Along one side of an enclosed robot track runs a slot through which the carriage's cable bracket passes, and this cover closes the side below that slot in each end bay, 1,285 mm long. From the outer face and lower edge of the 60 mm high T-slot profile that carries it, the profile's slots are 15 and 45 mm up, the tips of a sealing brush hang 71 mm inboard and 87 mm up, the moving bracket passes 94 mm up, and the carriage's plate passes 9 mm below the edge. Grinding dust falls on it all day; 120 are needed a year.

The brush needs a level surface under its tips, and the side below needs a skirt. One folded sheet gives both: an upright skirt on the profile and a ledge that runs inboard, joined by a 45° bevel.

The ledge's top is 87 mm up, right at the bristles' tips and 7 mm under the moving bracket. It ends 80 mm inboard, 9 mm past the brush's middle, so the bristles don't hang over its edge. The skirt hangs 4 mm below the profile and leaves 5 mm above the carriage's plate.

I use 2 mm DC01, laser-cut, folded twice and powder-coated. The folds stiffen the sheet lengthwise, so four M6 screws in the profile's slots, two near each end, are enough. The strip is 1,284 mm long, which leaves a 1 mm seam for fitting and removing it by itself.

The part in CadQuery (millimetres):

```python
"""End strip, drawn where it lies across the track: x = 0 is the track's middle and z = 0 the floor.

The profile's outer face is at x = 308 and its lower edge at z = 277; inboard is -x. y = 0 is the strip's own middle.
"""

import math

import cadquery as cq

SIDES = (-1, 1)
CLEAR = {4: 4.5, 5: 5.5, 6: 6.6, 8: 9, 10: 11, 12: 13.5, 16: 17.5}
LENGTH = 5000
END_PLATE_T = 15
INNER_L = LENGTH - 2 * END_PLATE_T
CELL = 30
SIDE_PROFILE_X = 293
SIDE_PROFILE_Z = 307
PROFILE_OUT = SIDE_PROFILE_X + CELL / 2
SKIRT_Z = 273
SHEET_T, SHEET_R = 2, 2  # the sheet's thickness, and the inner radius of its folds
STRIP_TOP = 364
STRIP_BEVEL = 19
STRIP_X = 228
SIDE_X = PROFILE_OUT + SHEET_T / 2
LEDGE_Z = STRIP_TOP - SHEET_T / 2
SEAM_Y, SEAM_GAP, COVER_EDGE = 1200, 1, 24
END_COVER_L = INNER_L / 2 - SEAM_Y - SEAM_GAP  # the length of this strip
END_SKIRT_YS = [s * (END_COVER_L / 2 - COVER_EDGE) for s in SIDES]
SKIRT_SCREW_ZS = [SIDE_PROFILE_Z + s * CELL / 2 for s in SIDES]


def strip_face(offset):
    """One face of the sheet with sharp folds, at an offset outward from its middle line."""
    miter = offset * math.tan(math.radians(22.5))
    return [
        (SIDE_X + offset, SKIRT_Z),
        (SIDE_X + offset, LEDGE_Z - STRIP_BEVEL + miter),
        (SIDE_X - STRIP_BEVEL + miter, LEDGE_Z + offset),
        (STRIP_X, LEDGE_Z + offset),
    ]


sheet = (
    cq.Workplane("XZ")
    .polyline(strip_face(SHEET_T / 2) + strip_face(-SHEET_T / 2)[::-1])
    .close()
    .extrude(END_COVER_L / 2, both=True)
)

# the folds: inner faces first, then outer
sheet = sheet.edges("|Y").edges(">>(1,0,1)[-2]").fillet(SHEET_R)
sheet = sheet.edges("|Y").edges(">>(1,0,1)").fillet(SHEET_R + SHEET_T)

# skirt screws
result = (
    sheet.copyWorkplane(cq.Workplane("YZ", origin=(PROFILE_OUT + SHEET_T, 0, 0)))
    .pushPoints([(y, z) for y in END_SKIRT_YS for z in SKIRT_SCREW_ZS])
    .hole(CLEAR[6], SHEET_T)
)
```
